- Seals a terminal box to a motor housing against coolant spray and oil mist (IP65), at up to 90 °C. Datum: middle of the box's foot.
- Foot: 83 x 79 mm, corners 6 radius, with a rim 6 wide. The housing's flat is a little larger.
- Four round metal stops, 10 dia, on a 64 x 58 pattern, set the gap between the faces to 1.6 mm.
- The housing has an opening 46 x 24, centred 19 towards the rear. The foot is hollow inside its rim.
- Through it pass six leads with lugs 11 wide, and a cable with a 14 mm plug, all fitted beforehand.
- Box and motor interior may share their air.
- 1,000 a year.

With the gap fixed at 1.6 by the stops, thickness alone sets the squeeze. A 2 mm sheet is pressed by 20%, enough to seal without pushing the rubber out. NBR stands up to oil and coolant at this temperature.

Sealing each lead by itself would mean threading lugs and a plug through tight holes. As the two rooms may share their air, one open window of 46 x 24 does, and only the outer edge has to seal. It keeps 8.5 mm of rubber behind the window.

The holes for the stops are 10.6, so no rubber gets under the metal. That leaves 4.2 mm between hole and window, and as much to the nearest edge. The outline follows the foot. Everything is flat, so one stroke of a steel-rule die cuts it.

CAD program (CadQuery, mm):

```python
"""Box gasket."""

import cadquery as cq

GASKET_T = 2
STOP_D = 10
SEAT_Y = 325
SEAT_RADIUS = 6
WINDOW_W, WINDOW_L, WINDOW_Y = 46, 24, 344  # way for the leads
SEAT_SCREWS = (64, 58)
FOOT_W = 83
FOOT_L = 79


def rounded_box(width, length, height, radius, x=0, y=0, z=0):
    return (
        cq.Workplane("XY", origin=(x, y, z))
        .rect(width, length)
        .extrude(height)
        .edges("|Z")
        .fillet(radius)
    )


gasket = (
    rounded_box(FOOT_W, FOOT_L, GASKET_T, SEAT_RADIUS)
    .cut(
        cq.Workplane("XY")
        .rarray(*SEAT_SCREWS, 2, 2)
        .circle(STOP_D / 2 + 0.3)
        .extrude(GASKET_T)
    )
    # Box and motor are one sealed room: the leads pass with their lugs and plug on
    .cut(rounded_box(WINDOW_W, WINDOW_L, GASKET_T, SEAT_RADIUS, y=WINDOW_Y - SEAT_Y))
)

result = gasket
```
